In a toy's spring motor, this piece sits on the winding arbor. It clamps the ratchet disc and is the bearing on which the main gear turns during winding.

Datum: the disc's outer face; distances run from there toward the motor's plate.
- Arbor: a 4 mm square with its corners on a 5.2 mm circle projects 1.2 mm past the datum. A knurled 3 mm journal follows.
- Behind the 0.3 mm disc is the arbor's 6 mm barrel.
- Main gear: 1.2 mm thick, 7.1 mm bore, lying from 0.1 to 1.3 mm. It must turn freely but not wander off.
- Motor plate: its inner face is at 5.0 mm. The arbor must not drift against it by more than about 0.3 mm.
- The gear presses sideways with up to 12 N.
- Oiled once; 20,000 a year.

Three jobs meet here: clamp, bearing and end stop. Brass runs well on a steel gear and flows easily, so one headed piece does all three without turning.

The sleeve is 7 mm across, which gives the gear 0.1 mm of play. Under 12 N the bearing pressure is only 12 / (7 × 1.2) = 1.4 MPa. It is 1.35 mm long, so the gear has 0.15 mm of end play before it meets the 8.5 mm flange.

A pocket 5.4 mm across and 1.5 mm deep swallows the square with 0.3 mm to spare. The sleeve's face therefore reaches the disc first and clamps it to the barrel. The wall round the pocket is 0.8 mm.

Beyond the flange a 5 mm boss runs on to 4.75 mm, 0.25 mm short of the plate. The 2.95 mm bore is pressed on the journal's knurl.

CAD program (build123d, mm):

```python
"""Arbor collar."""

from functools import cache
from build123d import *

ON_BASE = (Align.CENTER, Align.CENTER, Align.MIN)
END_PLAY = 0.15
LEAD_IN = 0.3
GRIP = 0.05  # interference under a knurl, whose ridges stand 0.1 higher; knurls are drawn plain
MAIN_T = 1.2
FRAME_X = 9
MOTOR_PLAY = 0.25  # at each end of a shaft
MAIN_X = -5.3
JOURNAL_D = 3
DISC_SQUARE_D = 5.2
DISC_SQUARE_L = 1.5
COLLAR_D, SLEEVE_D, COLLAR_FLANGE_D, COLLAR_FLANGE_T = 5, 7, 8.5, 1
ARBOR_PLAY = 0.1
DISC_T = 0.3
DISC_GAP = 0.1
DISC_X = MAIN_X + MAIN_T + DISC_GAP


def edges_on(part, plane):
    return part.edges().filter_by(lambda e: all(abs(plane.to_local_coords(e @ u).Z) < 1e-4 for u in (0, 0.4, 1)))


def rod(d, start, end):
    with Locations((0, 0, start)):
        Cylinder(d / 2, end - start, align=ON_BASE)


BARREL_END = FRAME_X - MOTOR_PLAY
SLEEVE_L = MAIN_T + DISC_GAP + ARBOR_PLAY / 2
COLLAR_L = DISC_X + BARREL_END
COLLAR_POCKET = (DISC_SQUARE_D + 2 * ARBOR_PLAY, DISC_SQUARE_L - DISC_T + LEAD_IN)  # diameter and depth, round the square


@cache
def make_arbor_collar():
    """It is pressed on until its sleeve clamps the ratchet disc to the barrel. The main wheel turns on the sleeve."""
    with BuildPart() as part:
        rod(SLEEVE_D, 0, SLEEVE_L)
        chamfer(part.edges().sort_by(Axis.Z)[0], END_PLAY)
        rod(COLLAR_FLANGE_D, SLEEVE_L, SLEEVE_L + COLLAR_FLANGE_T)
        rod(COLLAR_D, 0, COLLAR_L)
        Hole((JOURNAL_D - GRIP) / 2)
        Cylinder(COLLAR_POCKET[0] / 2, COLLAR_POCKET[1], align=ON_BASE, mode=Mode.SUBTRACT)
        chamfer(edges_on(part, Plane.XY.offset(COLLAR_POCKET[1])).sort_by(SortBy.RADIUS)[0], LEAD_IN)
    return part.part


result = make_arbor_collar()
```
